This deck closes the nose of a pool cleaner and is what people lift it by: 150 N upward at the hand opening or at the cable, in sun and chlorine. Take x from the middle, y rearward from the front axle, z from the chassis pads that carry it at (±137, 8), with pilots for 3.5 mm screws. The brush housing's roof lies 30 below, with holes for 4.2 mm screws at (-60, -36) and (105, -34), and a finger slot over x -24 to 88, y -62 to -36. The front shell's inside runs about through (0, -75), (100, -70), (136, -38). The chassis' side walls begin at y -4 and fill x 129.5 to 132 on both sides; its front wall between them ends at z 0. The filter's hood stands over y -3 to -1, its foot at z 3.3. A cable grommet with a 22 mm neck and a 33 mm flange below slides in from the front at (-50, -56). The lid's hook, 3.5 deep, catches forward at (0, -18) and swings back to y -5. The lid's lip needs a closed recess to z 28, x ±108, y -25. 40,000 a year.

The deck takes a 150 N lift in sunlight, so I mould it in ASA as a 3 mm plate, parted at its underside. The hand opening is 124 mm long and up to 38 wide, and a funnel about 30 deep leads the fingers down to the slot in the brush housing. Its walls lean 10 degrees to leave the mould, and stiffen the edge that is pulled.

Two 9 mm posts stand on the housing's roof and take its screws from below. The rear corners sit on the chassis pads, so the deck is held at four places.

The grommet's seat is a 22 mm hole open to the front through a 20.8 mm throat, so the grommet snaps in. Ribs 8 deep tie that region to the funnel and a post, because the cable may be pulled as hard as the grip. A 2.3 mm wall closes the recess under the lid. The hook's window has a catch sloped at 28 degrees.

The model, in CadQuery:

```python
"""Grip deck. Here z is counted from the floor under the wheels: the chassis pads, the brief's z 0, lie at z 183."""

from math import acos, hypot, radians, sin, tan
import cadquery as cq

WALL = 2.8
GAP = 0.3
DRAFT = 1
SLIGHT = 0.6
PILOT, CLEAR = 0.8, 1.1  # holes for thread-forming screws, times the screw
BODY_SCREW = 4.2
SMALL_SCREW = 3.5
NOSE_X, NOSE_END = 155, 44
NOSE_ROWS = [(5, 0, -104, 60, -103, 115, -100, 145, -96, 152, -87, 155, -62),
             (50, 0, -102, 60, -101, 115, -98, 145, -94, 152, -85, 155, -62),
             (91, 0, -92, 60, -91, 115, -88, 145, -84, 152, -77, 155, -62),
             (122, 0, -94, 60, -93, 115, -90, 143, -85, 151.5, -76, 155, -60),
             (150, 0, -98, 60, -97, 112, -92, 139, -83, 150.5, -70, 155, -50),
             (165, 0, -97, 60, -96, 110, -90, 136, -78, 149, -61, 154, -38),
             (177, 0, -90, 58, -89, 106, -83, 130, -69, 145, -49, 151, -25),
             (187, 0, -77, 55, -76, 100, -72, 122, -58, 138, -38, 146, -14),
             (196, 0, -61, 52, -60, 93, -57, 113, -44, 129, -25, 139, -2)]
MOUTH = [(146, 0), (146, 95, 60), (138, 154, 34), (-138, 154, 34), (-146, 95, 60), (-146, 0)]
MOUTH_Y = -90
DECK_Z, DECK_T, DECK_SCREW = 183, 3, (137, 8)
GRIP = [(-30, -68, 10), (94, -66, 12), (94, -30, 12), (-30, -30, 10)]
DECK_POSTS = [(-60, -36), (105, -34)]
CABLE_AT = (-50, -56)
GROMMET_D = 22
ANCHOR_D = 33
ANCHOR_CATCH = 0.6
ARM_Y = (-17.5, -10.5)
HOOK, BARB = 3.5, 28  # the catch faces lean along the hook's swing, so that a pull on the lid doesn't open it
RECESS_X, RECESS_Y, RECESS_TOP = 108, (-50, -25), 211
CHASSIS_X = 132
CHASSIS_TOP = 222
CHASSIS_FRONT = [(18, CHASSIS_TOP), (-4, 206), (-4, 140), (-19, 125), (-19, 96), (-2, 62)]
HOOD_X = 129.2


def lean(rise, angle=DRAFT):
    return rise * tan(radians(angle))


def side(x):
    return cq.Workplane("YZ", origin=(x, 0, 0))


def front(y):
    return cq.Workplane("XZ", origin=(0, y, 0))


def plan(z):
    return cq.Workplane("XY", origin=(0, 0, z))


def outline(plane, corners):
    """The closed wire through the corners, rounded where they have a radius."""
    marks = []
    for a, b, c in zip([corners[-1], *corners], corners, [*corners[1:], corners[0]]):
        p = cq.Vector(*b[:2])
        if len(b) < 3:
            marks.append([p])
            continue
        back, on = (cq.Vector(*a[:2]) - p).normalized(), (cq.Vector(*c[:2]) - p).normalized()
        half = acos(back.dot(on)) / 2
        reach = b[2] / tan(half)
        marks.append([p + back * reach, p + (back + on).normalized() * (b[2] / sin(half) - b[2]), p + on * reach])
    line = plane.moveTo(marks[0][0].x, marks[0][0].y)
    for k, m in enumerate(marks):
        if k > 0:
            line = line.lineTo(m[0].x, m[0].y)
        if len(m) > 1:
            line = line.threePointArc(m[1], m[2])
    return line.close()


def shifted(line, by, closed=False):
    """The outline moved to its left."""
    moved = []
    for k, b in enumerate(line):
        legs = [(line[k - 1], b)] * (k > 0 or closed) + [(b, line[(k + 1) % len(line)])] * (k < len(line) - 1 or closed)
        left = [cq.Vector(p[1] - q[1], q[0] - p[0]).normalized() for p, q in legs]
        step = (left[0] + left[-1]) * (by / (1 + left[0].dot(left[-1])))
        turn = 1 if left[0].cross(left[-1]).z > 0 else -1
        moved.append((b[0] + step.x, b[1] + step.y, *(max(r - turn * by, 0.3) for r in b[2:])))
    return moved


def inset(corners, by):
    area = sum(a[0] * b[1] - a[1] * b[0] for a, b in zip(corners, [*corners[1:], corners[0]]))
    return shifted(corners, by if area > 0 else -by, closed=True)


def oblong(u0, u1, v0, v1, *radius):
    return [(u0, v0, *radius), (u1, v0, *radius), (u1, v1, *radius), (u0, v1, *radius)]


def both(half):
    """An outline from its right half."""
    return [*half, *((-c[0], *c[1:]) for c in half[::-1])]


def slab(plane, corners, depth, draft=0):
    """An extrusion that narrows by the draft as it leaves the plane."""
    base = outline(plane, corners)
    if not draft:
        return base.extrude(depth)
    return outline(base.workplane(offset=depth), inset(corners, lean(abs(depth), draft))).loft(ruled=True)


def across(corners, half):
    """A side outline extruded to both sides."""
    return slab(side(-half), corners, 2 * half)


def pilot(at, depth, screw):
    """A cored hole with a lead-in for a thread-forming screw."""
    r = PILOT * screw / 2 + lean(screw, SLIGHT)
    profile = [(0, -0.5), (r + 0.4, -0.5), (r + 0.4, 0), (r, 0.5), (r - lean(depth, SLIGHT), depth), (0, depth)]
    return cq.Workplane("XZ", origin=at).polyline(profile).close().revolve(360, (0, 0, 0), (0, 1, 0))


def even(rows, count):
    """Rows at even steps on curves that pass through the given ones and never overshoot them."""
    steps = [hypot(b[0] - a[0], max(abs(v - u) for u, v in zip(a[1:], b[1:]))) for a, b in zip(rows, rows[1:])]
    rates = [[(v - u) / h for u, v in zip(a, b)] for a, b, h in zip(rows, rows[1:], steps)]
    slopes = [rates[0], *([2 * p * q / (p + q) if p * q > 0 else 0 for p, q in zip(a, b)] for a, b in zip(rates, rates[1:])), rates[-1]]
    out = []
    for i in range(count):
        s, k = i * sum(steps) / (count - 1), 0
        while k < len(steps) - 1 and s > steps[k]:
            s, k = s - steps[k], k + 1
        t, h = s / steps[k], steps[k]
        out.append([(1 + 2 * t) * (1 - t) ** 2 * a + t * (1 - t) ** 2 * h * p + t * t * (3 - 2 * t) * b + t * t * (t - 1) * h * q
                    for a, b, p, q in zip(rows[k], rows[k + 1], slopes[k], slopes[k + 1])])
    return out


def skin(grid, depth, creases, end):
    """A solid lofted along z through rows of points, its surface sunk by depth; each row is shut by straights at y = end.
    The middle curve runs out along the straights at its ends."""
    middle, wires = grid[len(grid) // 2], []
    runs = [sum((b - a).Length for a, b in zip(middle[:j], middle[1:j + 1])) for j in range(len(middle))]
    ends = [0, *creases, len(middle) - 1]
    for i, row in enumerate(grid):
        points = []
        for j, p in enumerate(row):
            legs = [(b - a).normalized() for a, b in zip(row[max(j - 1, 0):j + 1], row[max(j - 1, 0) + 1:j + 2])]
            normal = (legs[0] + legs[-1]).cross(grid[min(i + 1, len(grid) - 1)][j] - grid[max(i - 1, 0)][j]).normalized()
            flat = cq.Vector(normal.x, normal.y, 0)
            mitre = 2 / (legs[0] + legs[-1]).Length if j in creases else 1
            points.append(p + flat * (depth * mitre / flat.dot(flat)))
        run_out = [(points[1] - points[0]).normalized(), (points[-1] - points[-2]).normalized()]
        curves = [cq.Edge.makeSpline(points[a:b + 1], tangents=run_out if b > a + 1 else None, parameters=runs[a:b + 1], scale=False)
                  for a, b in zip(ends, ends[1:])]
        corners = [points[-1], *(cq.Vector(q.x, end, q.z) for q in (points[-1], points[0])), points[0]]
        wires.append(cq.Wire.assembleEdges([*curves, *(cq.Edge.makeLine(a, b) for a, b in zip(corners, corners[1:]))]))
    return cq.Solid.makeLoft(wires)


def nose_skin(depth):
    grid = []
    for z, *row in even(NOSE_ROWS, 24):
        half = list(zip(row[::2], row[1::2]))
        x, y = half[-1]
        half.append((x + lean(NOSE_END - y) + 0.45 * (NOSE_X - x), NOSE_END))
        grid.append([cq.Vector(x, y, z) for x, y in [*half[:0:-1], *((-x, y) for x, y in half)]])
    return skin(grid, depth, (1, 11), NOSE_END + 10)


def ceiling(y):
    """Height of the brush housing's top."""
    return MOUTH[2][1] - lean(y - MOUTH_Y)


top, notch, x, y = DECK_Z + DECK_T, CHASSIS_FRONT[1][0] - GAP, *DECK_SCREW
plate = both([(150, -95), (150, y + 7), (CHASSIS_X + GAP, y + 7), (CHASSIS_X + GAP, notch), (HOOD_X, notch), (HOOD_X, -1)])
deck = slab(plan(DECK_Z), plate, DECK_T).intersect(nose_skin(WALL + GAP))

# the funnel that the fingers go through
deck = deck.union(slab(plan(DECK_Z + 1), inset(GRIP, -2.3), -36, 10).intersect(nose_skin(WALL + GAP + 0.2)))
for at in DECK_POSTS:
    deck = deck.union(cq.Solid.makeCone(9 / 2, 9 / 2 - lean(33, 0.6), 33, cq.Vector(*at, DECK_Z), cq.Vector(0, 0, -1)))
# the brush recess
deck = deck.cut(slab(front(MOUTH_Y - 30), inset(MOUTH, -lean(30)), -150, DRAFT))
deck = deck.cut(slab(plan(top), GRIP, -40, 10))

# the grommet's seat opens forward, where the front shell closes it; ribs tie it to the funnel and the post
u, v, half = *CABLE_AT, GROMMET_D / 2 - ANCHOR_CATCH
edge, back = u - ANCHOR_D / 2 - 2, DECK_POSTS[0][1]
for corners in (oblong(edge - 2, edge, v - 16, back + 1), oblong(edge - 2, GRIP[0][0] + 1.5, back - 1, back + 1)):
    deck = deck.union(slab(plan(DECK_Z), corners, -8, DRAFT).cut(slab(plan(top), inset(GRIP, -1), -40, 10)))
deck = deck.cut(plan(DECK_Z).center(u, v).circle(GROMMET_D / 2).extrude(DECK_T))
deck = deck.cut(slab(plan(DECK_Z), both([(half, 0), (half, -8), (half + 4, -26)]), DECK_T).translate((u, v, 0)))

# the wall that shuts the recess under the lid's lip
recess, rise = oblong(-RECESS_X, RECESS_X, -90, RECESS_Y[1], 12), RECESS_TOP - top
wall = slab(plan(top), recess, rise, SLIGHT).cut(slab(plan(top), inset(recess, 2.3), rise, -SLIGHT))
deck = deck.union(wall.intersect(
    across([(RECESS_Y[0], top), (RECESS_Y[0] + 1, top + 12), (RECESS_Y[1] - 4, RECESS_TOP), (0, RECESS_TOP), (0, top)], 120)))

# latch window with its catch, and screw holes
catch = ARM_Y[0] - 0.5
deck = deck.union(across([(catch - HOOK, DECK_Z), (catch, DECK_Z - lean(HOOK, BARB)), (catch, DECK_Z)], 4))
deck = deck.cut(slab(plan(DECK_Z), oblong(-5, 5, catch, -5, 1), DECK_T))
for at in DECK_POSTS:
    deck = deck.cut(pilot((*at, ceiling(at[1])), 29, BODY_SCREW))
deck = deck.cut(plan(DECK_Z).pushPoints([(x, y), (-x, y)]).circle(CLEAR * SMALL_SCREW / 2).extrude(DECK_T))

result = deck
```
